The drive's gear reducer hangs in a carriage through this part, which must also let the fitter set the play between pinion and rack. Origin: the reducer's axis, at the seat under the carriage plate; x points away from the rack, y along it.

- The carriage has a 136 × 196 mm window centred at (0, 30), and 14 mm holes for M10 screws from above at (±55, −90) and (±55, 150).
- The reducer comes down through the window: spigot 110 mm, 12 mm deep, with four M8 screws on a 130 mm circle.
- An adjusting screw pushes at y = 0 toward the rack, 12 mm below the seat.
- A felt wheel's axle, M12, goes at (−11.1, 105). A guard takes M5 screws at (10.2, −64) and (10.2, 158).
- The rack's cover passes 29 mm below the seat.

Peak pinion forces are 3.3 kN along the rack and 1.3 kN away from it. Fifty a year.

The reducer, felt wheel and guard should all move together when the play is set, so one plate carries all three. It is 140 × 280 × 20 mm and laps the window's ends by 42 mm each, where the M10 screws clamp it. In 14 mm holes they let it shift 2 mm either way.

Friction then holds it. Four class 12.9 screws at 30 kN each and a friction of 0.12 give 14 kN, against √(3.3² + 1.3²) = 3.5 kN.

All threads are in the plate, since nuts below would be hard to reach. At 20 mm it takes the 12 mm spigot, gives the screws full thread and clears the rack's cover by 9 mm.

It is milled from S235 flat bar. Bore and face are finished in one set-up, so the reducer stands square. It is blackened, which adds almost nothing to the fits.

The model, in FreeCAD:

```python
"""Reducer plate. The origin is the middle of the reducer's seat."""

import math
import FreeCAD as App
import Part
from FreeCAD import Vector

TOOTH_PITCH = 10
RACK_LINE = 26
RACK_BACK_X = -273
PINION_TEETH = 25
PINION_R = PINION_TEETH * TOOTH_PITCH / (2 * math.pi)
FELT_TEETH = 18
FELT_R = FELT_TEETH * TOOTH_PITCH / (2 * math.pi)
PINION_AT = (RACK_BACK_X + RACK_LINE + PINION_R, 400)
FELT_AT = (RACK_BACK_X + RACK_LINE + FELT_R, 505)
DRIVE_PLATE, DRIVE_PLATE_Y, DRIVE_SCREWS = (140, 280, 20), 430, (110, 240)
HOOD = (78, 198, 75)
HOOD_AT = (-197, 447)
HOOD_T = 2
HOOD_FOOT = 20
REDUCER_SPIGOT = 110
REDUCER_PCD = 130
AXLE_D = 12


def row(count, pitch):
    return [(k - (count - 1) / 2) * pitch for k in range(count)]


def grid(pitches, at=(0, 0)):
    return [(at[0] + x, at[1] + y) for x in row(2, pitches[0]) for y in row(2, pitches[1])]


def square_on(circle, at=(0, 0)):
    return grid((circle / math.sqrt(2),) * 2, at)


def holes(radius, places):
    length, width, thick = DRIVE_PLATE
    return [Part.makeCylinder(radius, thick + 2, Vector(x, y, -thick - 1)) for x, y in places]


HOOD_SCREW_PITCH = HOOD[1] + HOOD_FOOT + 2 * HOOD_T
HOOD_HOLES = [(HOOD_AT[0] - PINION_AT[0], HOOD_AT[1] - PINION_AT[1] + y) for y in row(2, HOOD_SCREW_PITCH)]

middle = (0, DRIVE_PLATE_Y - PINION_AT[1])
length, width, thick = DRIVE_PLATE
plate = Part.makeBox(length, width, thick, Vector(middle[0] - length / 2, middle[1] - width / 2, -thick))

drills = holes(REDUCER_SPIGOT / 2, [(0, 0)])
drills += holes(8 / 2, square_on(REDUCER_PCD))
drills += holes(10 / 2, grid(DRIVE_SCREWS, middle))
drills += holes(AXLE_D / 2, [(FELT_AT[0] - PINION_AT[0], FELT_AT[1] - PINION_AT[1])])
drills += holes(5 / 2, HOOD_HOLES)
for drill in drills:
    plate = plate.cut(drill)
plate = plate.cut(Part.makeCone(REDUCER_SPIGOT / 2, REDUCER_SPIGOT / 2 + 1, 1, Vector(0, 0, -1)))

result = plate.removeSplitter()
Part.show(result)
```
